Torque of 65 N m, 98 at peak and in both directions, has to pass from a reducer's hollow shaft into a cam shaft without play. Distances run from the cam shaft's end face, which is 39.5 mm across with a 24 mm socket 40 deep: an oil seal for a 35 mm shaft sits at 25 to 32 mm, and the hollow shaft, 30 mm bore with an 8 mm keyway, reaches from 60 to 180. Two cone locking rings, 25 x 30 x 6.3 each, are to grip inside its far end, pressed inward by an M10 screw through a 10 mm thick washer; the screw's head must stay inside the bore. Yearly need: 200.

I turn the stub from tempered 42CrMo4 and grind all its seats in one holding. The spigot is 24.05 mm, a 0.05 press. The pressure is about 0.05 x 206,000 / 48 x (1 - (24/39.5)²) = 135 MPa, which over 35 mm of length holds some 500 N m at a friction of 0.12. No pin or key is needed there.

A 35 mm collar carries the seal and stops at 59.5, just short of the hollow shaft. Then comes the 30 mm drive end with a 70 mm keyway.

The last 11 mm drop to 25 for the locking rings, which press against the step. Together the rings are 12.6 long, so they stand 1.6 proud and the washer loads them, not the stub. With washer and screw head the stack ends at 178.6, inside the bore.

The part in CadQuery (millimetres):

```python
"""Drive stub."""

import cadquery as cq

LEAD_IN = 1
SLIP = 0.04  # half of it comes off the diameters of the drive end and the locking rings' seat
DRIVE_KEY = (8, 7, 70, 4, 3.3)  # DIN 6885
KEY_PRESS = 0.02  # the keyways in the shafts are P9
SOCKET_D = 24
STUB_PRESS, STUB_SPIGOT_L = 0.05, 38
STUB_COLLAR_D, STUB_COLLAR_L = 35, 59.5
DRIVE_D, STUB_L, DRIVE_KEY_AT = 30, 157, 107  # 30 g6 for the reducer's hollow shaft
LOCK_BORE = 25
LOCK_SEAT_L = 11
METRIC = {3: (0.5, 3.4, 5.5, 2.5, 6.5, 3.4), 6: (1, 6.6, 10, 5, 11, 6.5), 8: (1.25, 9, 13, 6, 14.5, 9),
          10: (1.5, 11, 16, 8, 18, 11), 12: (1.75, 13.5, 18, 10, 20, 13)}
TAP_DRILL = {3: 2.5, 6: 5, 8: 6.8, 10: 8.5, 12: 10.2}
THREAD_DEPTH = {"inner ring": 19.5, "column": 12, "cover": 15, "flange": 15.5, "access": 13, "upright": 20, "pointer": 5.4, "stub": 22}


def drill_depth(size, depth):
    """How deep the tap drill goes under a blind thread."""
    return depth + (2 if size == 3 else 3) * METRIC[size][0]


def tapped(size, depth):
    """A blind tapped hole, from z = 0 down."""
    core, bottom = TAP_DRILL[size] / 2, -drill_depth(size, depth)
    return (
        cq.Workplane("XZ")
        .polyline([(0, 0), (size / 2, 0), (size / 2, -depth), (core, -depth), (core, bottom), (0, bottom)])
        .close()
        .revolve(360, (0, 0, 0), (0, 1, 0))
    )


def stub_outline():
    """The drive stub from its spigot to its keyed end and the seat of the locking rings, as (radius, z)."""
    spigot, collar, end, seat, c = (SOCKET_D + STUB_PRESS) / 2, STUB_COLLAR_D / 2, (DRIVE_D - SLIP / 2) / 2, (LOCK_BORE - SLIP / 2) / 2, LEAD_IN
    step = STUB_L - LOCK_SEAT_L
    return [(spigot - c, -STUB_SPIGOT_L), (spigot, 2 * c - STUB_SPIGOT_L), (spigot, 0), (collar, 0), (collar, STUB_COLLAR_L - 4 * c), (collar - 1.5 * c, STUB_COLLAR_L),
            (end, STUB_COLLAR_L), (end, step - c / 2), (end - c / 2, step), (seat, step), (seat, STUB_L - c / 2), (seat - c / 2, STUB_L)]


width, _, length, depth, _ = DRIVE_KEY
keyway = (
    cq.Workplane(cq.Plane(origin=(0, DRIVE_D / 2 - depth, DRIVE_KEY_AT), xDir=(0, 0, 1), normal=(0, 1, 0)))
    .slot2D(length, width - KEY_PRESS)
    .extrude(depth)
)
stub = (
    cq.Workplane("XZ")
    .polyline([(0, -STUB_SPIGOT_L), *stub_outline(), (0, STUB_L)])
    .close()
    .revolve(360, (0, 0, 0), (0, 1, 0))
    .cut(keyway)
    .cut(tapped(10, THREAD_DEPTH["stub"]).translate((0, 0, STUB_L)))
)

result = stub
```
